Design the seat that joins a lidar to the top of its post on an outdoor robot. The datum is the post's axis.

- Post: aluminium tube, 80 mm outside, 2 mm wall, ending square under the seat.
- Lidar: 109 mm across, 0.86 kg, with four M4 threads, 9 mm deep, on a 98 mm circle. They lie at 45 deg to the driving direction.
- Behind the lidar an upright aluminium guard bar, 44 mm wide and 8 mm thick, stands on the seat. Its faces are 55.5 and 63.5 mm behind the axis.
- The lidar must come off without disturbing post or guard.
- Bumps of 3 g put 25 N on the seat; rain reaches it.
- One per robot, 100 a year.

Post and guard bar stay put while the lidar comes off, so those two are welded and the lidar is screwed from below. That calls for a flat plate of weldable 6061-T6, laser cut in one outline.

The ring is 118 mm across, a little wider than the lidar. Its 74 mm bore leaves the whole end of the tube covered. On the 98 mm circle, a 7 mm screw head clears the post by 5.5 mm, which leaves room for the weld. The plate is 5 mm thick: an M4 × 12 screw then bites 7 mm and stays 2 mm off the bottom of the lidar's thread.

Behind, a 44 mm wide tab reaches 63.5 mm from the axis, flush with the guard bar's rear face, so the bar stands on metal over its full thickness.

CAD program (build123d, mm):

```python
"""Lidar flange."""

import math
from functools import cache
from build123d import *

POST_D = 80
POST_FLANGE_T = 5
POST_CIRCLE = 98
LIDAR_H = 82
GUARD_D = 118
GUARD_BAR = (44, LIDAR_H + 1, 8)
GUARD_BACK = -63.5
Z = Vector(0, 0, 1)
CUT = Mode.SUBTRACT
CLEAR = {3: 3.4, 4: 4.5, 5: 5.5, 6: 6.6, 8: 9, 10: 11}


def polar(radius, angle):
    return radius * math.cos(math.radians(angle)), radius * math.sin(math.radians(angle))


def circle_of(diameter, angles=(45, 135, 225, 315)):
    return [polar(diameter / 2, a) for a in angles]


def rods(d, starts, way, length, mode=Mode.ADD):
    with Locations(*[Plane(start, z_dir=way) for start in starts]):
        Cylinder(d / 2, length, align=(Align.CENTER, Align.CENTER, Align.MIN), mode=mode)


def holes(d, starts, way, depth):
    rods(d, starts, way, depth, CUT)


def on_z(points, z):
    return [(x, y, z) for x, y in points]


def pad(plane, size, depth, radius=0, at=((0, 0),), mode=Mode.ADD):
    """Rectangles with round corners; a radius of half the width gives slots."""
    with BuildSketch() as outline:
        with Locations(*at):
            if 2 * radius >= min(size):
                SlotOverall(max(size), min(size), rotation=0 if size[0] > size[1] else 90)
            elif radius:
                RectangleRounded(*size, radius)
            else:
                Rectangle(*size)
    extrude(plane * outline.sketch, depth, dir=plane.z_dir, mode=mode)


def turned(profile, radius=0, mode=Mode.ADD):
    """A body of revolution about z from (radius, z) points."""
    with BuildSketch() as outline:
        Polygon(*profile, align=None)
        if radius:
            fillet([v for v in outline.vertices() if v.X > 0], radius)
    revolve(Plane.XZ * outline.sketch, Axis.Z, mode=mode)


def ring(inside, outside, zs, mode=Mode.ADD):
    turned([(inside / 2, zs[0]), (outside / 2, zs[0]), (outside / 2, zs[1]), (inside / 2, zs[1])], mode=mode)


def guard_plate(bore, thickness):
    """A ring with a tab for the bar behind the lidar."""
    pad(Plane.XY, (GUARD_BAR[0], 16), thickness, at=[(0, GUARD_BACK + 8)])
    ring(bore, GUARD_D, (0, thickness))


@cache
def make_lidar_flange():
    with BuildPart() as plate:
        guard_plate(POST_D - 6, POST_FLANGE_T)
        holes(CLEAR[4], on_z(circle_of(POST_CIRCLE), 0), Z, POST_FLANGE_T)
    return plate.part


result = make_lidar_flange()
```
